The left spray boom of a drone, left as seen from in front of it, swings on this part from upright, for transport, to level outboard, and must lock in both positions while the boom pulls on it with up to 5 N m. From the pivot, an M6 screw that runs fore and aft, the upright boom is a 20 mm carbon tube whose axis passes through the pivot; a fixed plate behind it, with a 1 mm washer between, has its face 14 mm to the rear and carries a 4 mm spring plunger 15.2 mm inboard and 15.2 mm up, and a 5 mm stop pin 17 mm outboard and 15.5 mm down that stands 5 mm out of the plate. Spray and washing water reach everything; 100 a year.

Two jobs meet here: holding the tube, and indexing against the plate behind. I mill both in one piece from 6061-T6 bar and anodise it.

The tube is glued into a 20.1 mm socket, 30 mm deep, in a body 26 mm square. The socket's floor is 14 mm above the pivot, which leaves solid metal round the 6.1 mm reamed hole.

On the rear side a 6 mm thick disc spreads inboard. It has two 4.1 mm holes, both 21.5 mm from the pivot and 90 degrees apart, so the same plunger drops in with the boom upright or level.

The stop pin also works twice. Upright, the disc's edge meets it 14.5 mm outboard of the pivot. Level, the side of the socket, 13 mm from the tube's axis, comes down on top of it. The boom's 5 N m then presses on the pin with about 290 N, and the plunger is spared that load.

The model, in CadQuery:

```python
"""Boom root left."""

import math
import cadquery as cq

BOOM_D = 20
BOND = 0.1  # play of a bonded seat
SOCKET_D, ROOT_SOCKET, ROOT_DISC, ROOT_DISC_T, ROOT_LOCK_R, ROOT_STOP = 26, (14, 44), 27, 6, 21.5, (17, -15.5)
PLUNGER_PIN = 4
SIDES = (-1, 1)

ROOT_LOCK = ROOT_LOCK_R * math.cos(math.radians(45)), ROOT_LOCK_R * math.sin(math.radians(45))


def make_boom_root_left():
    """The plunger drops into its disc upright and level; the disc's edge and the socket's side meet the stop pin."""
    r, stop = SOCKET_D / 2, ROOT_STOP[0] - 2.5
    front = cq.Workplane("XZ", origin=(0, r, 0))
    middle = r - ROOT_DISC_T / 2

    socket = (
        front.moveTo(-r, ROOT_SOCKET[1])
        .lineTo(-r, 0)
        .threePointArc((0, -r), (r, 0))
        .lineTo(r, ROOT_SOCKET[1])
        .close()
        .extrude(SOCKET_D)
    )
    disc = (
        front.polyline([
            (0, ROOT_DISC + 3), (r, ROOT_DISC + 3), (r, ROOT_DISC), (ROOT_DISC, 12), (ROOT_DISC, -ROOT_DISC + 4),
            (-stop, -ROOT_DISC + 4), (-stop, -8), (-r, -6), (-r, 0), (0, 0),
        ])
        .close()
        .extrude(ROOT_DISC_T)
        .edges("|Y and >X").fillet(12)
        .edges(cq.selectors.NearestToPointSelector((r, middle, ROOT_DISC))).fillet(3)
        .edges(cq.selectors.NearestToPointSelector((-stop, middle, -ROOT_DISC + 4))).fillet(4)
    )
    root = socket.union(disc)

    # boom socket
    root = (
        root.faces(">Z").workplane(origin=(0, 0, ROOT_SOCKET[1]))
        .hole(BOOM_D + BOND, ROOT_SOCKET[1] - ROOT_SOCKET[0])
        .faces(">Z").edges("%CIRCLE").chamfer(0.5)
    )

    # pivot and plunger holes
    pivot = front.circle(6.1 / 2).extrude(SOCKET_D)
    locks = (
        front.pushPoints([(ROOT_LOCK[0], s * ROOT_LOCK[1]) for s in SIDES])
        .circle((PLUNGER_PIN + 0.1) / 2)
        .extrude(ROOT_DISC_T)
    )
    return (
        root.cut(pivot).cut(locks)
        .faces(">Y").edges("%CIRCLE").filter(lambda e: e.IsClosed()).chamfer(0.3)
    )


result = make_boom_root_left()
```
